- Job: one of two feet on which a small tin robot stands. One design should serve left and right.
- Leg: it lands level, 2.5 mm above the ground, on an area 3.3 mm wide and 7.6 mm long. From the foot's centre this runs 1.7 mm inboard and 1.6 mm outboard.
- Tongues: two, each 2.2 mm long front to back, come down from the leg. One is 0.6 mm thick, centred 1.4 mm inboard; the other is 0.2 mm thick, centred 1.5 mm outboard. They are bent over below the landing and need 1 mm of depth and access from underneath.
- Spacing: foot centres are 12.6 mm apart.
- Stance: the figure's centre of mass is at worst 23 mm high and 1.4 mm ahead of the foot's centre. It must not tip at 8 degrees.
- Load: 5 N sideways at half height.
- Dark colour, dry rooms, 60,000 a year.

Stance sets the length. At 8 degrees the toe must reach 1.4 + 23 x tan 8°, or 4.6 mm, ahead of the centre. A 13 mm foot reaches 6.5 mm and tips at about 12 degrees.

The foot is drawn from 0.2 mm DC01 that arrives lacquered black, then trimmed and pierced. It is 7.4 mm wide, which leaves 5.2 mm between the pair. The underside is open, so a tool can reach the tongues, and the 2.5 mm height gives their bent ends room above the ground.

Walls with 8 degrees of draft, 1.8 mm corners and a 0.9 mm top edge suit the draw and still leave a flat landing larger than the leg.

Both slots are 1.0 x 2.5 mm and sit 1.5 mm either side of the centre. That width takes the thick tongue as well as the thin one, so the foot is symmetrical and fits either leg.

The model, in build123d:

```python
"""Foot."""

from build123d import *

tin = 0.2  # thickness of the lacquered sheet
tab_w = 2.2
tab_play = 0.15  # at each end of a tongue in its slot
slot_r = 0.1
foot_w, foot_l, foot_h = 7.4, 13.0, 2.5
foot_corner, foot_edge, foot_draft = 1.8, 0.9, 8
foot_slot_x, foot_slot_w = 1.5, 1.0
tab_gap = tab_w + 2 * tab_play


def foot_form(inset=0):
    """The outside of the pressing; inset by one sheet, its inside."""
    with BuildPart() as form:
        with BuildSketch():
            RectangleRounded(foot_w - 2 * inset, foot_l - 2 * inset, foot_corner - inset)
        extrude(amount=foot_h - inset, taper=foot_draft)
        fillet(form.edges().group_by(Axis.Z)[-1], foot_edge - inset)
    return form.part


with BuildPart() as foot:
    add(foot_form())
    add(foot_form(tin), mode=Mode.SUBTRACT)
    with BuildSketch(Plane.XY.offset(foot_h)):
        with GridLocations(2 * foot_slot_x, 0, 2, 1):
            RectangleRounded(foot_slot_w, tab_gap, slot_r)
    extrude(amount=-tin, mode=Mode.SUBTRACT)

result = foot.part
```
